The front shield of a round robot feels obstacles and passes the touch to two switches. Datum: robot's centre on the floor; y rearward, z up; bearings from the front.
- It covers 100° to each side, within 165 mm radius and 80 mm height.
- It moves 4 mm back and 2 mm sideways. Slots in the top shell, sized for 5 mm pegs, guide it at radius 144, bearings 0 and ±58°; their lower faces are at z 69.
- The shell's deck behind it is at z 76, with a raised edge at radius 134.5. The chassis lip below is at z 21.
- Two springs, 9 mm across, push it forward at x ±144, with their front ends at y −17.4, z 71.4. Each gives 1.2 to 2 N. Until the shield is fitted they wait in troughs of the top shell, floor z 66.8, against shoulders at y −18. Between the shoulders a slot 6.6 mm wide, from y −21.8 to −13 and down to z 65.3, leaves room to reach them.
- Switches at bearings ±35°, z 63, face its inner side.
- Infrared sensors need a pane 264 x 17 mm, from z 40 to 57.
- A 2 kg robot hits walls at 0.3 m/s.
- 50,000 a year.

Hits at 0.3 m/s carry 0.09 J, and the springs take only a small part. The rest goes through the shield into its stops, thousands of times, so I want a tough skin: ABS, injection moulded with 2 mm walls.

The outside radius is 160 mm and the height runs from z 22 to 78. That leaves 1 mm over the chassis lip, so the lower edge slides back across it.

A shelf at the top reaches in to radius 139. It rests over the deck and keeps 4.5 mm from the raised edge, half a millimetre more than the travel. Three pegs, 5 mm thick, hang from it through the guide slots and take 2.2 mm screws from below. Each screw carries a washer 9 mm across, which holds the shield down; the screw's own 4 mm head would slip through the slot.

Two lugs meet the springs. A wedge at each lug's foot slips in front of the waiting spring as the bumper is lowered, so nobody has to hold the springs back.

The pane's opening is the one feature that the mould's main draw can't form; a slide from the front makes it.

The model, in CadQuery:

```python
"""Bumper."""

from math import cos, radians, sin, tan
import cadquery as cq

WALL = 2.0
LEAD_IN = 0.3
DRAFT = 0.5
SMALL_BOSS = 5.0
SMALL_PILOT = 1.7
BUMPER_R = 160.0
LIP_Z = 21.0
TOP = 78.0
SKIRT_Z = LIP_Z + 0.3
DECK_TOP = 76.0
BUMPER_ARC = 100.0
BUMPER_TRAVEL = 4.0
BUMPER_Z = LIP_Z + 1.0  # its lower edge slides back over the chassis's lip
STEP_R = 135.0
GUIDE_R = 144.0
GUIDE_BEARINGS = (0, 58, -58)
GUIDE_Z = 69.0
TROUGH_X = 144.0
TROUGH_Y = (-18.0, 0.6)
TROUGH_Z = 66.8
LUG, LUG_Y, LUG_FOOT = (2.0, 4.0), TROUGH_Y[0] + 0.6, 1.5  # the lug wedges its spring 0.6 off the trough's shoulders
WINDOW_X, WINDOW_Z = 132.0, (40.0, 57.0)


def rim(r, bearing):
    return (r * sin(radians(bearing)), -r * cos(radians(bearing)))


def lean(height):
    return height * tan(radians(DRAFT))


GUIDES = [rim(GUIDE_R, b) for b in GUIDE_BEARINGS]


def turned(profile):
    """Revolves (r, z) points about z."""
    return cq.Workplane("XZ").polyline(profile).close().revolve(360, (0, 0), (0, 1))


def hoop(radius):
    """Picks the circular edges of one radius."""
    return lambda e: abs(e.radius() - radius) < 1e-3


r, under, inner, foot = BUMPER_R - lean(TOP - SKIRT_Z), DECK_TOP + 0.1, STEP_R + BUMPER_TRAVEL, TROUGH_Z - LUG_FOOT + 0.3

bumper = turned([
    (BUMPER_R - WALL, BUMPER_Z),
    (BUMPER_R - 0.6, BUMPER_Z),
    (BUMPER_R, BUMPER_Z + 0.6),
    (r, TOP),
    (inner, TOP),
    (inner, under),
    (r - WALL, under),
])
bumper = bumper.edges("%CIRCLE").filter(hoop(r)).fillet(3)
bumper = bumper.edges("%CIRCLE").filter(hoop(r - WALL)).fillet(1)

# the open back, with drafted ends
end_x, end_y = rim(300, BUMPER_ARC)
back = (
    cq.Workplane("XY", origin=(0, 0, BUMPER_Z))
    .polyline([(0, 0), (end_x, end_y), (end_x, 200), (-end_x, 200), (-end_x, end_y)])
    .close()
    .extrude(TOP + 1 - BUMPER_Z, taper=-DRAFT)
)
bumper = bumper.cut(back)

# infrared window
window = (
    cq.Workplane("XZ")
    .center(0, sum(WINDOW_Z) / 2)
    .rect(2 * WINDOW_X, WINDOW_Z[1] - WINDOW_Z[0])
    .extrude(170)
    .edges("|Y")
    .fillet(3)
)
bumper = bumper.cut(window)

# guide bosses, with drafted holes for thread-forming screws
mouth = GUIDE_Z - 0.2
bosses = (
    cq.Workplane("XY", origin=(0, 0, mouth))
    .pushPoints(GUIDES)
    .circle(SMALL_BOSS / 2)
    .extrude(under - mouth, taper=-DRAFT)
)
pilot_r = (SMALL_PILOT + 0.1) / 2
pilot = turned([
    (0, mouth),
    (pilot_r + LEAD_IN, mouth),
    (pilot_r, mouth + LEAD_IN),
    (pilot_r - 2 * lean(under - mouth), under),
    (0, under),
])
bumper = bumper.union(bosses)
for x, y in GUIDES:
    bumper = bumper.cut(pilot.translate((x, y, 0)))

# the springs' lugs, each with a wedge at its foot
lug_y = LUG_Y - (LUG[1] + 0.1) / 2
spread = 2 * lean(under - foot)
lugs = (
    cq.Workplane("XY", origin=(0, 0, under))
    .pushPoints([(-TROUGH_X, lug_y), (TROUGH_X, lug_y)])
    .rect(LUG[0] + spread, LUG[1] - 0.1 + spread)
    .extrude(foot - under, taper=DRAFT)
)
wedge = (
    cq.Workplane("YZ")
    .polyline([(LUG_Y - 1.3, foot - 0.1), (LUG_Y + 1, foot - 0.1), (LUG_Y + 1, TROUGH_Z + 1.4)])
    .close()
    .extrude(150, both=True)
)
bumper = bumper.union(lugs.cut(wedge))

result = bumper
```
